A toy robot's upper arm needs a side member that runs from the shoulder block to the elbow and also reaches sideways to steady a strut. All axes run along z; the elbow is the origin.

- (0, 0): the elbow's slit spring pin, 5.05 mm before it is squeezed, held fast.
- (16, 0): a kit pin to the shoulder block, 4.8 mm shank, 4.98 mm over the ribs.
- (24, 0): a cross axle, 4.75 mm over the tips with 1.85 mm arms, to be gripped; it carries the shoulder cover.
- (0, 8): a similar axle, gripped elsewhere, passes here.
- Pin collars are 5.9 mm and enter 0.7 mm. On the side away from the neighbours the pins' lips spring out, from 3 mm past the middle plane, to 5.3 mm on the kit pin and 5.55 mm on the spring pin.
- The neighbours' faces lie 4.1 mm from this piece's middle plane on one side.
- A child may lift the robot by the forearm: 6 N at the elbow, across the arm.
- Make 100,000 a year, for assembly by hand.

The four positions form an L on an 8 mm grid, so the piece is a beam with a four-hole leg and a short leg of one more hole. All axes are parallel, which suits a two-plate mould, and ABS takes the snapping.

The hole at 24 mm is cross-shaped and grips the axle on two tips. The others are 4.9 mm round: they squeeze the spring pin, hold the kit pin by its ribs and let the other axle pass. One spare hole at 8 mm keeps the grid complete.

With 6 N at the elbow, the moment at the pin hole 16 mm away is 96 N mm. The section there, 7.4 mm wide less the hole and its counterbores, has a modulus of about 18 mm³ in its weaker direction, which gives 5 MPa. ABS has ample reserve.

Small triangular hollows, 2.4 mm deep in both faces, thin the material between holes so that it sinks less as it cools. The beam is 7.8 mm thick.

CAD program (FreeCAD, mm):

```python
"""Small L beam."""

import FreeCAD as App
import Part
from FreeCAD import Vector
import math

PITCH = 8
WIDE = 7.4
THICK = 7.8
HOLE = 4.9
RECESS = 6.2  # counterbore that takes a pin's lip or collar
RECESS_DEEP = 0.8
AXLE = 4.75
AXLE_ARM = 1.85
AXLE_GRIP = 0.06  # interference of a drafted axle hole on two opposite tips of the axle
AXLE_PLAY = 0.08  # over the arms' flanks and the other two tips, so that the hole can spring oval
DRAFT = 0.7
POCKET = [(-0.95, 2.7), (0, 1.35), (0.95, 2.7)]  # core between two holes of a beam
POCKET_DEEP = 2.4
Z = Vector(0, 0, 1)
SLOPE = math.tan(math.radians(DRAFT))


def prism(low, high, z0, z1):
    """A solid with flat sides between two polygons of as many corners, at heights z0 and z1."""
    a = [Vector(x, y, z0) for x, y in low]
    b = [Vector(x, y, z1) for x, y in high]
    loops = [a, b]
    for i in range(len(a)):
        j = (i + 1) % len(a)
        loops.append([a[i], a[j], b[j], b[i]])
    faces = [Part.Face(Part.makePolygon(loop + [loop[0]])) for loop in loops]
    return Part.Solid(Part.Shell(faces))


def rectangle(x, y):
    return [(-x, -y), (x, -y), (x, y), (-x, y)]


def pin_hole():
    """The upper half of a pin hole along z, drafted from its middle."""
    floor = THICK / 2 - RECESS_DEEP
    bore = Part.makeCone(HOLE / 2, HOLE / 2 + floor * SLOPE, floor)
    recess = Part.makeCone(RECESS / 2, RECESS / 2 + SLOPE, 1, Vector(0, 0, floor))
    return bore.fuse(recess)


def cross_hole():
    """The upper half of an axle hole along z, drafted from its middle.

    Its two ends along x grip, and its flanks carry the torque.
    """
    height = THICK / 2 + 0.1
    wider = height * SLOPE
    half = (AXLE_ARM + AXLE_PLAY) / 2
    arms = []
    for d, low, high in (
        (AXLE - AXLE_GRIP, rectangle(PITCH, half), rectangle(PITCH, half + wider)),
        (AXLE + AXLE_PLAY, rectangle(half, PITCH), rectangle(half + wider, PITCH)),
    ):
        # the cone's seam is turned to lie between the arms
        cone = Part.makeCone(d / 2, d / 2 + wider, height).rotated(Vector(), Z, 45)
        arms.append(cone.common(prism(low, high, 0, height)))
    return arms[0].fuse(arms[1])


def pocket():
    """The core between two holes, narrowing downwards from the top face."""
    (x0, y0), (x1, y1), (x2, y2) = POCKET
    base, height = x2 - x0, y0 - y1
    inradius = base * height / (base + 2 * math.hypot(base / 2, height))
    centre = y0 - inradius
    scale = 1 - POCKET_DEEP * SLOPE / inradius
    floor = [(x * scale, centre + (y - centre) * scale) for x, y in POCKET]
    return prism(floor, POCKET, THICK / 2 - POCKET_DEEP, THICK / 2)


def plan(r):
    """The L without its rounded ends and outer corner, for legs of half width r."""
    return [(0, 0), (0, -r), (3 * PITCH, -r), (3 * PITCH, r), (r, r), (r, PITCH), (-r, PITCH), (-r, 0)]


# Upper half of the beam, drafted from its middle
r0 = WIDE / 2
r1 = r0 - THICK / 2 * SLOPE
ends = []
for x, y, start, sweep in ((3 * PITCH, 0, -90, 180), (0, PITCH, 0, 180), (0, 0, 180, 90)):
    end = Part.makeCone(r0, r1, THICK / 2, Vector(), Z, sweep)
    ends.append(end.rotated(Vector(), Z, start).translated(Vector(x, y, 0)))
half = prism(plan(r0), plan(r1), 0, THICK / 2).multiFuse(ends).removeSplitter()

# Holes
cores = [pin_hole().translated(Vector(x, y, 0)) for x, y in ((0, 0), (PITCH, 0), (2 * PITCH, 0), (0, PITCH))]
cores.append(cross_hole().translated(Vector(3 * PITCH, 0, 0)))

# Pockets on both sides of each gap between two holes
gaps = [(PITCH / 2, 0, 0), (3 * PITCH / 2, 0, 0), (5 * PITCH / 2, 0, 0), (0, PITCH / 2, 90)]
for x, y, angle in gaps:
    for turn in (0, 180):
        cores.append(pocket().rotated(Vector(), Z, angle + turn).translated(Vector(x, y, 0)))

half = half.cut(cores)

result = half.fuse(half.mirror(Vector(), Z)).removeSplitter()
Part.show(result)
```
